The lid of a coolant tank is 3 mm aluminium with an opening 560 × 180 mm for lifting out filter screens. Behind the opening a strip of lid about 210 mm wide is left, up to the tank's back wall, and people will step on it. It needs support beneath.

The support can be fixed at two places, 767 mm apart: the tank's steel end wall, and the upright leg of a steel angle under the joint of the lids. Both reach up to the lid's underside. Allow a step of 1.3 kN anywhere along the length.

Take the opening's rear edge as the datum. Stay behind it, so the screens come out freely, and within 60 mm of it, where the lid is weakest. Coolant stands 95 mm below the lid; keep out of it. The air there is always wet. We make 150 tanks a year and each has one.

This is a beam 767 mm long with a foot at its middle, so depth matters most. The moment is 1300 × 767 / 4 = 249 N m. A 5 × 40 mm flat bar on edge has a section modulus of 1333 mm³, which gives 187 MPa against the 235 MPa yield of S235. Bar 30 mm deep would reach 332 MPa and bend for good. The sag at 40 mm is about 2 mm, taking the ends as free to tilt; the welds there make it less.

Flat bar comes in this section, so the part is one saw cut to 767 mm, with no holes. It is welded at both ends and painted with the tank.

It stands with its top edge against the lid and its middle 20 mm behind the opening, clear of the screens' way up. Its lower edge is 40 mm under the lid, well above the coolant.

CAD program (CadQuery, mm):

```python
"""Window bearer. The origin is the middle of its lower edge, 20 mm behind the opening's rear edge and 40 mm under the lid; x runs along the bar."""

import cadquery as cq

SHEET = 3
TANK_X = (2320, 3565)
LID_SPLIT_X = 2780
JOINT_ANGLE = 30
PARTITION_X = LID_SPLIT_X + JOINT_ANGLE / 2
BEARER = (5, 40)

# A sawn flat that stands on z = 0.
result = cq.Workplane("XY").box(
    TANK_X[1] - SHEET - PARTITION_X, *BEARER, centered=(True, True, False)
)
```
